Design the large, fast gear of a servo's first reduction, 5:1. Heights are from its underside, in mm.

A brass motor pinion drives it from an axis 9.0 away: 10 teeth, module 0.3, 20°, profile shift +0.4, teeth from −0.35 to 1.65. Allow 0.06 of tooth play; the pinion gives 0.02 of it.

It turns a steel pinion on its own axis, which reaches from 0 to 3.2. That has the same tooth form, 3.75 over the tips, and a groove of 3.1 diameter from 0.43 to 0.93. The steel pinion's teeth must be free from 1.35 up.

A fixed deck lies at −0.25, and another gear passes over at 1.70. A wall stands 7.75 from the axis on the motor's side. Speed is up to 3,700 rpm, and the torque at stall is 21 mN·m. It runs in grease. Make 50,000 a year, as cheaply as the load allows.

With only 21 / 7.5 = 2.8 N on its teeth at stall, this wheel can be plastic, and moulding forms the teeth without hobbing. I use acetal, which runs well against brass.

It is moulded straight over the steel pinion. The plastic fills the tooth gaps, which carry the 21 mN·m, and the groove, which stops the wheel from sliding along. No press fit has to be held in plastic.

The 50 teeth have a shift of −0.4, opposite to the pinion's, so the centres stay at 9.0 mm. The tip circle is 15.36 mm and passes the wall with 0.07 mm to spare. Teeth thinned by 0.04 mm make up the asked play. The wheel is 1.35 mm thick.

Three gates, evenly spaced at 3.8 mm radius, let it shrink round. They sit in pockets 0.4 mm deep, so that their marks can't rub on the deck just below.

The part in build123d (millimetres):

```python
"""First wheel. Moulded over the lower end of its pinion, into the teeth and the groove.

Z counts from the bottom of the servo's case: the wheel's underside, the brief's zero, is at z = 25.25.
"""

from collections import namedtuple
from math import acos, cos, pi, radians, sin, tan
from build123d import *

Gear = namedtuple("Gear", "module teeth shift low high thinning topping", defaults=(0.02, 0))
PRESSURE_ANGLE, TOPPING = 20, 0.15  # the topping leaves the 10-tooth pinions a land of over 0.45 module
WHEEL_1 = Gear(0.3, 50, -0.4, 25.25, 26.6, thinning=0.04)
PINION_1 = Gear(0.3, 10, 0.4, 26.6, 28.45, topping=TOPPING)
LOCK_GROOVE_D, LOCK_GROOVE_W = 3.1, 0.5  # in the first pinion, where its wheel is moulded on
GATES, GATE_R, GATE_POCKET_D, GATE_POCKET_H = 3, 3.8, 2.0, 0.4  # the first wheel's gate marks are sunk clear of the deck
STUB_PRESS = 0.06
STUB_LEAD = 0.3
RUNNING_BORE, BORE_LEAD = 1.52, 0.2  # in the pinions: sized with a push broach before hardening, as no hone is so small
EDGE = 0.15  # lead-in on the small turned pieces
ON_FLOOR = (Align.CENTER, Align.CENTER, Align.MIN)


def level(z):
    return Plane.XY.offset(z)


def polar(r, angle):
    return (r * cos(angle), r * sin(angle))


def tip_d(gear):
    return gear.module * (gear.teeth + 2 + 2 * gear.shift - 2 * gear.topping)


def root_d(gear):
    return gear.module * (gear.teeth - 2.5 + 2 * gear.shift)


def flank(gear, top_d):
    """Radius and half angle of a tooth, from its root to the diameter top_d."""
    pressure = radians(PRESSURE_ANGLE)
    pitch_r = gear.module * gear.teeth / 2
    base_r = pitch_r * cos(pressure)
    thickness = gear.module * (pi / 2 + 2 * gear.shift * tan(pressure)) - gear.thinning
    at_base = thickness / (2 * pitch_r) + tan(pressure) - pressure
    start = max(base_r, root_d(gear) / 2)
    radii = [start + (top_d / 2 - start) * k / 4 for k in range(5)]
    points = [(r, at_base - tan(acos(base_r / r)) + acos(base_r / r)) for r in radii]
    return points if start - root_d(gear) / 2 < 0.02 else [(root_d(gear) / 2, at_base), *points]


def teeth(gear, top_d=None):
    """Outline of an involute gear with a tooth on +X."""
    side = flank(gear, top_d or tip_d(gear))
    (foot_r, foot), (top_r, top) = side[0], side[-1]
    step, edges = 2 * pi / gear.teeth, []
    for k in range(gear.teeth):
        mid = k * step
        for way in (-1, 1):
            points = [Vector(polar(r, mid + way * a)) for r, a in side]
            edges.append(Edge.make_spline(points[-5:]))
            if len(points) > 5:
                edges.append(Edge.make_line(*points[:2]))
        edges.append(Edge.make_three_point_arc(*(polar(top_r, mid + a) for a in (-top, 0, top))))
        edges.append(Edge.make_three_point_arc(*(polar(foot_r, mid + a) for a in (foot, step / 2, step - foot))))
    face = Face(Wire(edges))
    return face if face.normal_at().Z > 0 else -face


def section(points):
    """A half section (radius, z) to revolve about Z."""
    return Face(Wire.make_polygon([(r, 0, z) for r, z in points]))


def gate_pockets():
    with BuildPart() as pockets:
        with BuildSketch(level(WHEEL_1.low)):
            with PolarLocations(GATE_R, GATES):
                Circle(GATE_POCKET_D / 2)
        extrude(amount=GATE_POCKET_H, taper=30)
    return pockets.part


def pinion_section(gear, bore, low, high, socket_d=None, sink=0):
    """A pinion's blank, from low to high. With socket_d, what lies beyond the gear's faces is its stub; sink is the bore's lead-in below."""
    r, tip = bore / 2, tip_d(gear) / 2
    lower, upper = [(tip - EDGE, low), (tip, low + EDGE)], [(tip, high - EDGE), (tip - EDGE, high)]
    if socket_d:
        stub = (socket_d + STUB_PRESS) / 2
        if low < gear.low:
            lower = [(stub - STUB_LEAD, low), (stub, low + STUB_LEAD), (stub, gear.low), (tip, gear.low)]
        else:
            upper = [(tip, gear.high), (stub, gear.high), (stub, high - STUB_LEAD), (stub - STUB_LEAD, high)]
    return [*[(r, low + sink)] * bool(sink), (r + sink, low), *lower, *upper, (r, high)]


def tooth_gaps(gear, low, high):
    """What the hob takes away from low to high."""
    with BuildPart() as gaps:
        with Locations((0, 0, low)):
            Cylinder(tip_d(gear), high - low, align=ON_FLOOR)
        extrude(Pos(Z=low) * teeth(gear, tip_d(gear) + 0.02), amount=high - low, mode=Mode.SUBTRACT)
    return gaps.part


def hobbed(blank, gear, low, high):
    """A turned blank with the gear's teeth cut from low to high."""
    with BuildPart() as piece:
        revolve(section(blank), Axis.Z)
        add(tooth_gaps(gear, low, high), mode=Mode.SUBTRACT)
    return piece.part


def make_first_pinion():
    low, high = WHEEL_1.low, PINION_1.high
    with BuildPart() as pinion:
        add(hobbed(pinion_section(PINION_1, RUNNING_BORE, low, high, sink=BORE_LEAD), PINION_1, low, high))
        with BuildSketch(level((low + WHEEL_1.high - LOCK_GROOVE_W) / 2)):
            Circle(tip_d(PINION_1))
            Circle(LOCK_GROOVE_D / 2, mode=Mode.SUBTRACT)
        extrude(amount=LOCK_GROOVE_W, mode=Mode.SUBTRACT)
    return pinion.part


with BuildPart() as wheel:
    with BuildSketch(level(WHEEL_1.low)):
        add(teeth(WHEEL_1))
        Circle(root_d(PINION_1) / 2 - 0.1, mode=Mode.SUBTRACT)
    extrude(amount=WHEEL_1.high - WHEEL_1.low)
    add(make_first_pinion(), mode=Mode.SUBTRACT)
    add(gate_pockets(), mode=Mode.SUBTRACT)

result = wheel.part
```
